- Carries two antennas at the tail of a small aircraft, between two frame plates.
- Datum: midway between two posts, on the lower plate's top face; y aft, z up, mm.
- Posts: 5 in diameter, at x = ±14. The upper plate's underside is at z = 30, its edge at y = 3.5.
- Video antenna: 11 g, its tip 156 from the holder's outer face, on an SMA socket with a 1/4-36 thread (6.5 hole) and a hexagon 8 across flats, 2.4 thick. Its axis leans 43° aft and leaves the holder's outer face at y = 14.5, z = 21. The socket's cable comes from the front, and the socket must not turn when the antenna is screwed on.
- Dipole: 3 g, hub 4.6 in diameter and 42 long, lying across at y = 9.5, z = 6. It is put in from below.
- A receiver, 17 wide, ends at y = -4.5.
- Knocks in landing, weather. 2,000 a year.

A rigid bracket would pass every knock on the long antenna to its socket, so the holder is moulded in TPU, which bends and returns.

Two sleeves slide on the posts. Their bores taper from 5.3 mm at the mouth to 4.9 mm and grip by the full 0.1 mm only on the last 4 mm, so the holder can be pushed on by hand. A hood between them rises to z = 29.8. The upper plate covers its front with 0.2 mm to spare, so it cannot climb off.

The hood's roof slopes at the antenna's angle and is 2.4 mm thick at the 6.5 mm hole. Under it, a pocket 8.1 mm across flats keeps the hexagon from turning. A tunnel open to the front admits the cable.

Two clips, open below, take the dipole's hub in 4.35 mm bores, 0.25 mm tight. Their outsides are shaped for a cable tie that shuts each one. The hood has 3° of draft, and the pocket runs out aft, so the part leaves a two-part mould.

The part in FreeCAD (millimetres):

```python
"""Antenna holder, drawn in the aircraft's coordinates: the brief's datum is at (0, 103, 10), with the axes the same way."""

import math
import FreeCAD as App
import Part
from FreeCAD import Vector

SIDES = (1, -1)
FOOT_H = 10
STANDOFF_D = 5
STANDOFF_L = 30
TAIL_POST = (14, 103)
ARM_Z = FOOT_H
TOP_Z = ARM_Z + STANDOFF_L
ANTENNA_LEAN = 43
ANTENNA_Y = 117.5
ANTENNA_Z = 31
SMA_HOLE = 6.5
SMA_HEX_T = 2.4
SMA_POCKET_AF = 8.1
HOLDER_H, HOLDER_SLEEVE_D, HOLDER_WALL, HOLDER_DRAFT = 22, 9, 2.4, 3
HOLDER_MOUTH_D, HOLDER_GRIP, HOLDER_LAND = 5.3, 0.1, 4  # the holder slides on with about 25 N; the top plate traps its hood
HOOD_FRONT, HOOD_BACK, HOOD_FRONT_HALF, HOOD_BACK_HALF, HOOD_TOP, ROOF_FRONT = 100, 123.5, 13.2, 7.6, TOP_Z - 0.2, 109.5
DIPOLE_Y = 112.5
DIPOLE_Z = 16
DIPOLE_HUB_D = 4.6
CLIP_REACH = 15
CLIP_W = 7.6
CLIP_H = 9.6
CLIP_R = 3.4
CLIP_END_LEAN = 4
CLIP_GRIP = 0.25


def both_sides(half):
    """A closed outline from the points of its left half, nose to tail."""
    return half + [(-x, y) for x, y in reversed(half) if x]


def prism(points, direction):
    """A straight prism on a closed outline of 3D points."""
    return Part.Face(Part.makePolygon(points + [points[0]])).extrude(direction)


def tapered(outline, height, taper):
    """A prism from z = 0 on a convex, counterclockwise outline; its sides lean inward by the taper, in degrees."""
    inset = abs(height) * math.tan(math.radians(taper))
    base = [Vector(x, y, 0) for x, y in outline]
    end = []
    for i, p in enumerate(base):
        a = (p - base[i - 1]).normalize()
        b = (base[(i + 1) % len(base)] - p).normalize()
        inward = Vector(-a.y - b.y, a.x + b.x, 0) * (inset / (1 + a.dot(b)))
        end.append(p + inward + Vector(0, 0, height))
    return Part.makeLoft([Part.makePolygon(pts + [pts[0]]) for pts in (base, end)], True, True)


def antenna_plane(offset=0):
    """The placement of the antenna's sloping seat, moved along its normal by the offset."""
    seat = App.Placement(Vector(0, ANTENNA_Y, ANTENNA_Z), App.Rotation(Vector(1, 0, 0), -ANTENNA_LEAN))
    return seat * App.Placement(Vector(0, 0, offset), App.Rotation())


def clip_outline():
    """The outside of the dipole's clips, seen from the side."""
    draft = 1
    top_half = CLIP_W / 2 - CLIP_H * math.tan(math.radians(draft))
    arc_y = top_half - CLIP_R * math.tan(math.radians((90 - draft) / 2))
    arc_z = ARM_Z + CLIP_H - CLIP_R

    def on_arc(s, degrees):
        a = math.radians(degrees)
        return Vector(0, DIPOLE_Y + s * (arc_y + CLIP_R * math.cos(a)), arc_z + CLIP_R * math.sin(a))

    right, left = [Vector(0, DIPOLE_Y + s * CLIP_W / 2, ARM_Z) for s in SIDES]
    middle = (90 + draft) / 2
    edges = [
        Part.LineSegment(right, on_arc(1, draft)),
        Part.Arc(on_arc(1, draft), on_arc(1, middle), on_arc(1, 90)),
        Part.LineSegment(on_arc(1, 90), on_arc(-1, 90)),
        Part.Arc(on_arc(-1, 90), on_arc(-1, middle), on_arc(-1, draft)),
        Part.LineSegment(on_arc(-1, draft), left),
        Part.LineSegment(left, right),
    ]
    return Part.Face(Part.Wire([e.toShape() for e in edges]))


def holder_outside():
    """The antenna holder before its tunnel, bores and clips are taken out: two sleeves, two wings and a hood with a sloping roof."""
    reach = CLIP_REACH + 1
    wings = clip_outline().translated(Vector(-reach, 0, 0)).extrude(Vector(2 * reach, 0, 0))
    lean = math.tan(math.radians(CLIP_END_LEAN))
    ends = both_sides([(CLIP_REACH - lean * h, ARM_Z + h) for h in (-1, CLIP_H + 1)])
    wings = wings.common(prism([Vector(x, HOOD_FRONT, z) for x, z in ends], Vector(0, HOOD_BACK - HOOD_FRONT, 0)))

    hood = tapered(both_sides([(HOOD_FRONT_HALF, HOOD_FRONT), (HOOD_BACK_HALF, HOOD_BACK)]), HOOD_TOP - ARM_Z, HOLDER_DRAFT)
    hood = hood.translated(Vector(0, 0, ARM_Z))
    above_roof = Part.makeBox(60, 60, 40, Vector(-30, -30, 0))
    hood = hood.cut(above_roof.transformed(antenna_plane().toMatrix()))

    sleeves = [
        Part.makeCone(HOLDER_SLEEVE_D / 2, HOLDER_SLEEVE_D / 2 - HOLDER_H * math.tan(math.radians(1)), HOLDER_H, Vector(s * TAIL_POST[0], TAIL_POST[1], ARM_Z))
        for s in SIDES
    ]
    return hood.multiFuse([wings] + sleeves).removeSplitter()


def holder_tunnel():
    """The room under the roof, for the SMA socket, and the open way in front of it for its lead."""
    slope = (HOOD_FRONT_HALF - HOOD_BACK_HALF) / (HOOD_BACK - HOOD_FRONT)
    half = lambda y: HOOD_FRONT_HALF - HOLDER_WALL - slope * (y - HOOD_FRONT)
    outline = both_sides([(half(y), y) for y in (HOOD_FRONT - 3, HOOD_BACK + 3)])
    room = tapered(outline, HOOD_TOP - ARM_Z + 1, HOLDER_DRAFT).translated(Vector(0, 0, ARM_Z))

    roof = antenna_plane(-HOLDER_WALL - SMA_HEX_T).Base
    z_at = lambda y: roof.z - (y - roof.y) * math.tan(math.radians(ANTENNA_LEAN))
    side = [(ROOF_FRONT, z_at(ROOF_FRONT)), (HOOD_BACK + 4, z_at(HOOD_BACK + 4)), (HOOD_BACK + 4, HOOD_TOP + 2), (ROOF_FRONT - 0.3, HOOD_TOP + 2)]
    reach = HOOD_FRONT_HALF + 2
    return room.cut(prism([Vector(-reach, y, z) for y, z in side], Vector(2 * reach, 0, 0)))


part = holder_outside().cut(holder_tunnel())

for s in SIDES:
    post = Vector(s * TAIL_POST[0], TAIL_POST[1], ARM_Z)
    part = part.cut(Part.makeCylinder((STANDOFF_D - HOLDER_GRIP) / 2, HOLDER_H, post))
    part = part.cut(Part.makeCone(HOLDER_MOUTH_D / 2, (STANDOFF_D - HOLDER_GRIP) / 2, HOLDER_H - HOLDER_LAND, post))

# two clips for the dipole's hub, open below
reach = CLIP_REACH + 1
hub = Part.makeCylinder((DIPOLE_HUB_D - CLIP_GRIP) / 2, 2 * reach, Vector(-reach, DIPOLE_Y, DIPOLE_Z), Vector(1, 0, 0))
mouth = [(DIPOLE_Y - 2.7, ARM_Z), (DIPOLE_Y + 2.7, ARM_Z), (DIPOLE_Y + 1.8, DIPOLE_Z - 1), (DIPOLE_Y - 1.8, DIPOLE_Z - 1)]
part = part.cut(hub.fuse(prism([Vector(-reach, y, z) for y, z in mouth], Vector(2 * reach, 0, 0))))

# a pocket holds four flats of the socket's hexagon; it runs out backward, to leave the mould
flat = SMA_POCKET_AF / 2
corner = flat / math.cos(math.radians(30))
pocket = tapered(both_sides([(0, -corner), (flat, -corner / 2), (flat, HOOD_BACK - ROOF_FRONT)]), -SMA_HEX_T, -2)
part = part.cut(pocket.transformed(antenna_plane(-HOLDER_WALL).toMatrix()))

sma_hole = Part.makeCylinder(SMA_HOLE / 2, HOLDER_WALL)
part = part.cut(sma_hole.transformed(antenna_plane(-HOLDER_WALL).toMatrix()))

result = part.removeSplitter()
Part.show(result)
```
